- First lens above the LED in a small film projector. It gathers the light and sends it on nearly parallel.
- The LED's emitting face is 17.4 mm below the lens's seat; the focal length should be about 19 mm.
- Seat: a ledge with an 18 mm opening, in a bore of 21.0 mm that widens slightly upward.
- A spacer ring stands on the lens's rim, with an opening of 18.6 mm. It holds a second lens whose rim is 7.5 mm above this one's and which bulges 3.23 mm down.
- Hot place: allow 85 °C, for hours at a time.
- It shapes light only and forms no picture.
- 100,000 a year, low cost.

Heat and room settle the material. Polycarbonate stands 85 °C with margin, and its index of 1.585 needs less curve than acrylic. A radius of 11 mm gives 11 / 0.585 = 18.8 mm.

All the power is in the upper face; the lower one is flat and sits on the ledge. The curve is a parabola, which bends the outer rays less than a sphere would. Over its 17.6 mm width it rises 8.8² / 22 = 3.52 mm, and 0.75 mm remains to the lens above. Acrylic would need a rise of about 4.2 mm and nearly touch.

The lens is 20.8 mm across, with a 2.2 mm flange. The gate is as deep as the flange, so pressure can still feed the 5.7 mm centre while it cools. It enters on a flat of the rim, and its stub stays clear of the bore.

CAD program (FreeCAD, mm):

```python
"""Lower condenser."""

import FreeCAD as App
import Part
from FreeCAD import Vector

LOWER_CONDENSER = (11, 8.8, 2.2)
GATE_FLAT = 0.3
CONDENSER_R = 10.4


def lens(radius, upper_r, upper_a, flange):
    """A lens that stands on its flat flange; a flat on the rim keeps the gate's stub off the seat."""
    sag = upper_a * upper_a / (2 * upper_r)
    outline = Part.makePolygon([
        Vector(0, 0, flange + sag),
        Vector(0, 0, 0),
        Vector(radius, 0, 0),
        Vector(radius, 0, flange),
        Vector(upper_a, 0, flange),
    ])
    dome = Part.BezierCurve()
    dome.setPoles([
        Vector(upper_a, 0, flange),
        Vector(upper_a / 2, 0, flange + sag),
        Vector(0, 0, flange + sag),
    ])
    profile = Part.Face(Part.Wire(outline.Edges + [dome.toShape()]))
    body = profile.revolve(Vector(0, 0, 0), Vector(0, 0, 1), 360)
    gate = Part.makeBox(
        radius, 2 * radius, 2 * radius, Vector(radius - GATE_FLAT, -radius, -radius)
    )
    return body.cut(gate)


result = lens(CONDENSER_R, *LOWER_CONDENSER)
Part.show(result)
```
